Six cables enter the open end of a drone's carbon arm tube, 50 mm outside and 46 mm inside, and this part must keep them off the sharp rim, hold them in place and keep spray out. Measured from the tube's centre, four 5 mm power leads pass at 10 mm to either side and 5.5 mm above and below, and two 3 mm signal leads pass on the centre line at the same heights; all start to bend 4 mm in front of the rim. The leads, about half a kilogram in all, tug inward along the tube when the arm shakes, air is at -20 to 55 °C, and 800 are needed a year.

Rubber can seal the tube and grip the leads in one piece. EPDM suits weather and water-based spray, and a simple press mould, parted under the flange, makes it.

The plug is 8 mm long and 46.6 mm across, 0.6 mm over the bore. Pushing it in displaces 44 mm² of its section, which closes the six holes onto the leads. The holes are moulded at the leads' own diameters, 5 and 3 mm, so they need no clips. The last 2 mm of the plug taper by 1 mm a side to start it in the tube.

A flange 50 mm across and 3 mm thick covers the 2 mm carbon rim. It also stops the bung when the leads pull inward, and ends 1 mm before they bend. Its front edge is rounded to 2 mm.

The part in build123d (millimetres):

```python
"""Lead bung. Drawn free: the tube squeezes it onto the six leads, and its flange takes their pull. It points along -z from the tube's end."""

from build123d import *

TUBE_D = 50
TUBE_WALL = 2
BUNG_L, BUNG_FLANGE, BUNG_SQUEEZE, BUNG_EDGE = 8, 3, 0.6, 2  # in the tube's front end: it covers the rim and grips the leads
LEAD_D = 5
SMALL_LEAD_D = 3
LEAD_BEND, CHANNEL_Z, LANE_X = 3.1 * LEAD_D, 36.5, 10  # radius of the leads' half turn in front of the rim, their height outside the tube, and their distance to either side; heights lie along the part's y
LANE_Z = CHANNEL_Z - 2 * LEAD_BEND


def level(z):
    return Plane.XY.offset(z)


def turned(points):
    """The solid that a half section (r, z) sweeps about z."""
    with BuildPart() as body:
        with BuildSketch(Plane.XZ):
            Polygon(*points, align=None)
        revolve(axis=Axis.Z)
    return body.part


r = (TUBE_D + BUNG_SQUEEZE) / 2 - TUBE_WALL
with BuildPart() as bung:
    add(turned([(0, -BUNG_L), (r - 1, -BUNG_L), (r, 2 - BUNG_L), (r, 0), (TUBE_D / 2, 0), (TUBE_D / 2, BUNG_FLANGE), (0, BUNG_FLANGE)]))
    fillet(bung.edges().group_by(Axis.Z)[-1], BUNG_EDGE)
    with Locations(level(BUNG_FLANGE)):
        with GridLocations(2 * LANE_X, 2 * LANE_Z, 2, 2):
            Hole(LEAD_D / 2)
        with GridLocations(0, 2 * LANE_Z, 1, 2):
            Hole(SMALL_LEAD_D / 2)

result = bung.part
```
